The lid of a sputter coater closes a round chamber, carries three guns and is lifted with one hand, helped by a gas spring. About its axis, it lies on a rim of Ø300 inside and Ø348 outside with a 315 x 5 O-ring; the guns stand 103 mm out, one in front and two behind, 120° apart, each with a Ø100 flange on top, six M6 screws on Ø82, a 54 x 3 O-ring and a Ø32 collar that leans 13° and reaches 19 mm from the flange's middle. Hinge, catch and switch lug join its edge, the spring's level Ø14 post enters from the right, 75 mm behind the axis, with its end 150 mm out, and an M5 earth screw and two M4 cable saddles sit on top. Air presses with 0.101 MPa on the vacuum, and 40 lids are made a year.

Stiffness and a sound sealing face are needed at a weight that one hand can lift. The lid is turned from 304 stainless plate, Ø348 x 18. Inside the rim's mouth a recess takes off 3 mm, which saves 1.5 kg. The 15 mm left see 1.24 x 0.101 x (150/15)² = 13 MPa as a supported disc, before the gun holes. The underside stays plain where the O-ring presses.

Each gun gets a Ø46 hole. It leaves 4 mm beside the leaning collar and ends inside the gun's O-ring. The M6 threads are 10 mm deep and blind: 3.5 mm of metal remains under the drilled holes, so no screw opens a leak.

The spring's post sits in a Ø14.1 hole at mid-thickness, bored from the edge and outside the lid's O-ring. The threads for earth screw and saddles are blind too.

CAD program (CadQuery, mm):

```python
"""Lid."""

import math

import cadquery as cq

PITCH = {3: 0.5, 4: 0.7, 5: 0.8, 6: 1, 8: 1.25, 10: 1.5, 12: 1.75}
CORE = {3: 2.5, 4: 3.3, 5: 4.2, 6: 5, 8: 6.8, 10: 8.5, 12: 10.2}
SLIP = 0.1
FRAME_H = 920
FRAME_Z = 90
FRAME_TOP = FRAME_Z + FRAME_H
DECK_T = 6
SKIN_T = 1
DECK_Z = FRAME_TOP + DECK_T + SKIN_T
RIM_D = 348
MOUTH_D = 300
FLOOR_T, SHELL_H, RIM_T, LID_T = 16, 386, 18, 18
FLOOR_Z = DECK_Z + FLOOR_T
RIM_Z = FLOOR_Z + SHELL_H
LID_Z = RIM_Z + RIM_T
LID_RECESS = 3
LID_EARTH = (-55, 150)
EARTH_THREAD = 10.5
STRUT_TOP = (75, LID_Z + LID_T / 2)
STRUT_POST_D = 14
STRUT_SEAT = 150
STRUT_SEAT_D = STRUT_POST_D + SLIP
GUN_TURNS = (30, 150, 270)
GUN_R = 103
GUN_BOLT_R = 41
GUN_HOLE = 46
GUN_BOLT_DEPTH = 10
SADDLES = (((0, 15), 90), ((-8, 152), 115))
SADDLE_THREAD = 8


def polar(r, angle, center=(0, 0)):
    a = math.radians(angle)
    return (center[0] + r * math.cos(a), center[1] + r * math.sin(a))


def tapped(body, points, d, depth):
    """Blind threads from the top face downward; the drill runs on 1.5 pitches."""
    top = body.faces(">Z").workplane(origin=(0, 0, 0))
    body = top.pushPoints(points).hole(d, depth)
    top = body.faces(">Z").workplane(origin=(0, 0, 0))
    return top.pushPoints(points).hole(CORE[d], depth + 1.5 * PITCH[d])


guns = [polar(GUN_R, turn) for turn in GUN_TURNS]
gun_bolts = [
    polar(GUN_BOLT_R, turn + 30 + 60 * i, gun)
    for turn, gun in zip(GUN_TURNS, guns)
    for i in range(6)
]

recess = (
    cq.Workplane("XZ")
    .polyline([
        (0, 0),
        (MOUTH_D / 2, 0),
        (MOUTH_D / 2 - LID_RECESS, LID_RECESS),
        (0, LID_RECESS),
    ])
    .close()
    .revolve(360, (0, 0, 0), (0, 1, 0))
)
strut_seat = (
    cq.Workplane("YZ", origin=(STRUT_SEAT, STRUT_TOP[0], LID_T / 2))
    .circle(STRUT_SEAT_D / 2)
    .extrude(RIM_D / 2 - STRUT_SEAT)
)

lid = (
    cq.Workplane("XY")
    .circle(RIM_D / 2)
    .extrude(LID_T)
    .edges("%CIRCLE")
    .chamfer(1.5)
    .cut(recess)
    .faces(">Z")
    .workplane(origin=(0, 0, 0))
    .pushPoints(guns)
    .hole(GUN_HOLE)
)
lid = tapped(lid, gun_bolts, 6, GUN_BOLT_DEPTH)
lid = lid.cut(strut_seat)
lid = tapped(lid, [LID_EARTH], 5, EARTH_THREAD)
lid = tapped(lid, [spot for spot, _ in SADDLES], 4, SADDLE_THREAD)

result = lid
```
